A twin-motor survey aircraft needs a lid over its battery bay. Places are x from the centre plane, y aft from the nose, z up from the soles, in mm.

- Opening: y 114 to 340, with a flat seat at z 119 and its lower front corner rounded to 8. The lid continues the hull: at the front about 118 wide at the seat, with its top at z 142; at the rear 192 wide, with its top at z 176.
- A 3 mm frame is glued into its underside, z 119 to 122. The frame's tongue reaches forward to y 108, and the lid tips in nose first.
- A latch case, 14 wide and 40 long, ends at y 339.5 with its underside at z 154.8. Its bolt, 7 wide, hangs to z 152 and slides 6 forward.
- Beneath lie connectors up to z 131 (y 198 to 254), and leads that rise to z 141 at the rear edge, within x ±30.
- Suction at 20 m/s: about 9 N. Rain.
- 1,500 a year; every gram counts.

The lid has a curved outside, carries only 9 N and must be light, so it is moulded in EPO bead foam at 40 g/l. A core forms the hollow and the frame's seat from below; the latch's pocket opens upward.

Between y 140 and 290 the inside follows the hull at a 13 mm wall, which clears the connectors. From y 280 aft a flat-roofed room, 124 wide, rises to z 148 and is open at the rear. The leads pass 7 mm under its roof. The latch pocket's floor is at z 154.8, so nearly 7 mm of foam stays between the two.

The frame's seat has 0.2 mm of play all round for glue. A slot 8.6 wide goes through the foam under the latch's rear end and lets the bolt's wedge slide back.

Front and rear edges stand 0.5 mm clear of the opening. The lower front edge is rounded to 8 mm like the opening's corner, where a square edge would run nearly 3 mm into the foam.

Against rain the lid is taped. The 0.5 mm gap at the rear opens straight over the leads, and the slot under the latch runs down to them too, so a seal in the gap alone would still let water in. Before a flight in rain, both gaps are covered with soft waterproof PVC tape from side to side, down to the seat: 25 mm wide at the front, and 60 mm at the rear, from y 290 to 350, where it also covers the latch. The tape has to stretch, because the latch's knob stands 7 mm above the foam. It is pressed onto dry foam, weighs less than 5 g, and is renewed each time the lid has been opened. The rear tape's ends are rubbed down hard, because the propellers' tips pass 13 mm from them. A roll is supplied with each aircraft.

The model, in CadQuery:

```python
"""Battery hatch."""

import math
import cadquery as cq

PLY = 3
WALL = 1.5
FOAM_DRAFT = 1.5
SEAM, GLUE = 0.5, 0.1  # round a hatch; a bond line
LENGTH = 1450
HULL = [(0, 3, 56, 62, 59, 2, 2), (3, 10, 49, 69, 59, 2, 2), (10, 18, 42, 80, 60, 2, 2), (25, 29, 34, 96, 61, 2.1, 2.2),
        (50, 44, 25, 114, 64, 2.3, 2.7), (90, 62, 16, 133, 68, 2.6, 3.6), (143, 78, 10, 150, 72, 2.8, 4.5),
        (210, 89, 7, 163, 76, 2.8, 5.2), (290, 97, 6, 173, 79, 2.8, 5.8), (380, 100, 6, 178, 80, 2.8, 6),
        (480, 100, 6, 178, 80, 2.8, 6), (590, 99, 6, 173, 81, 2.9, 6), (700, 94, 7, 166, 82, 3, 5.8),
        (800, 84, 12, 158, 84, 3, 5.4), (900, 73, 18, 151, 86, 3, 5), (1000, 63, 27, 144, 87, 3, 4.2),
        (1111, 52, 36, 138, 87, 3, 3.5), (1220, 42, 45, 131, 87, 2.8, 3), (1320, 32, 53, 124, 87, 2.6, 2.7),
        (1380, 26, 58, 120, 87, 2.4, 2.5), (1415, 21, 62, 115, 87, 2.3, 2.3), (1436, 15, 68, 107, 86, 2.2, 2.2),
        (1446, 9, 75, 97, 85, 2, 2), (LENGTH, 3, 81, 89, 85, 2, 2)]
SILL = 119
NOSE_HATCH, BRIDGE = (114, 340), (340, 402)  # y from, to: battery hatch, distribution hatch
RIM_OUT = [(57, 123), (68, 143), (78, 190), (86, 260), (89, 320)]
TONGUE = (40, 6)
SPACERS = (10, 30)
BOARD = 1.6
FRAME_Z = SILL + sum(SPACERS) + BOARD
NOSE_TONGUE = 80
BOLT_TRAVEL = 6
LATCH_TRAY = (14, 40, 14.5)
BOLT_WIDTH = 7


def tan(degrees):
    return math.tan(math.radians(degrees))


def block(x0, x1, y0, y1, z0, z1):
    return cq.Workplane().box(x1 - x0, y1 - y0, z1 - z0, centered=False).translate((x0, y0, z0))


def oval_points(row, angles):
    y, half, belly, back, widest, above, below = row
    for angle in angles:
        c, s = math.cos(math.radians(angle)), math.sin(math.radians(angle))
        n, high = (above, back - widest) if s > 0 else (below, widest - belly)
        r = (abs(c) ** n + abs(s) ** n) ** (-1 / n)
        yield cq.Vector(half * r * c, y, widest + high * r * s)


def oval_side(row):
    """The port side of a fuselage section, with draft from the centre plane."""
    points = list(oval_points(row, range(90, -91, -10)))
    run = row[1] * math.radians(10)
    ends = [cq.Vector(run, 0, -run * tan(FOAM_DRAFT)), cq.Vector(-run, 0, -run * tan(FOAM_DRAFT))]
    return cq.Edge.makeSpline(points, tangents=ends, parameters=list(range(len(points))), scale=False)


def half_oval(row):
    """The port half of a fuselage section."""
    side = oval_side(row)
    return cq.Wire.assembleEdges([side, cq.Edge.makeLine(side.endPoint(), side.startPoint())])


def oval(row):
    side = oval_side(row)
    return cq.Wire.assembleEdges([side, side.mirror("YZ")])


def hull():
    return cq.Workplane(obj=cq.Solid.makeLoft([half_oval(row) for row in HULL]))


def rim_outline(inset=0, aft=BRIDGE[1]):
    (x, y), *side = RIM_OUT
    half = [(x - inset, y + inset), *((x - inset, y) for x, y in side), (RIM_OUT[-1][0] - inset, aft)]
    corners = [cq.Vector(x, y, 0) for x, y in [*half, *((-x, y) for x, y in half[::-1])]]
    return (
        cq.Sketch()
        .face(cq.Wire.makePolygon(corners, close=True))
        .vertices(cq.selectors.BoxSelector((-120, side[0][1] - 1, -1), (120, side[-1][1] + 1, 1)))
        .fillet(40)
        .reset()
        .vertices("<Y")
        .fillet(6)
        .reset()
        .vertices(">Y")
        .fillet(2)
        .reset()
    )


def nose_hatch_room(inset=0):
    front, aft = NOSE_HATCH
    return block(-120, 120, front + inset, aft - inset, SILL + inset / 2, 200).edges("<Y and <Z").fillet(8)


def lining(wall, start, end):
    """The room inside a hatch: the hull less its wall."""
    rows = [(y, half - wall, belly, back - wall, *rest) for y, half, belly, back, *rest in HULL if start <= y <= end]
    return cq.Workplane(obj=cq.Solid.makeLoft([oval(row) for row in rows]))


def latch_pocket(depth=4.1 + WALL):
    """For the tray, and under it for the bolt's wedge."""
    wide, long, _ = LATCH_TRAY
    return block(-wide / 2 - GLUE / 2, wide / 2 + GLUE / 2, -long - GLUE / 2, 1, -depth, 40).union(wedge_room(0.8))


def wedge_room(play):
    return block(-BOLT_WIDTH / 2 - play, BOLT_WIDTH / 2 + play, -WALL - BOLT_TRAVEL - play, 1, -20, 0)


def battery_stiffener(grow, z0, z1):
    front = NOSE_HATCH[0] - TONGUE[1]
    tongue = block(-NOSE_TONGUE / 2 - grow, NOSE_TONGUE / 2 + grow, front, front + 30, z0, z1).edges("|Z").fillet(3)
    return (
        cq.Workplane("XY", origin=(0, 0, z0))
        .placeSketch(rim_outline(3 - grow, NOSE_HATCH[1] - 4 + grow))
        .extrude(z1 - z0)
        .union(tongue)
    )


# in rain, tape covers the gaps at both ends, and the latch
part = hull().intersect(nose_hatch_room(SEAM)).mirror("YZ", union=True)
part = part.cut(lining(13, 90, 380).intersect(block(-120, 120, 140, 290, 100, 200)))
# room for the packs' fuses and leads
part = part.cut(block(-62, 62, 280, NOSE_HATCH[1] + 1, 100, 148).edges("|Y").fillet(10))
part = part.cut(battery_stiffener(0.2, SILL - 1, SILL + PLY))
# y points along the bolt, z = 0 is the bolt's top
part = part.cut(latch_pocket().translate((0, BRIDGE[0] - SEAM, FRAME_Z - 0.2)))

result = part
```
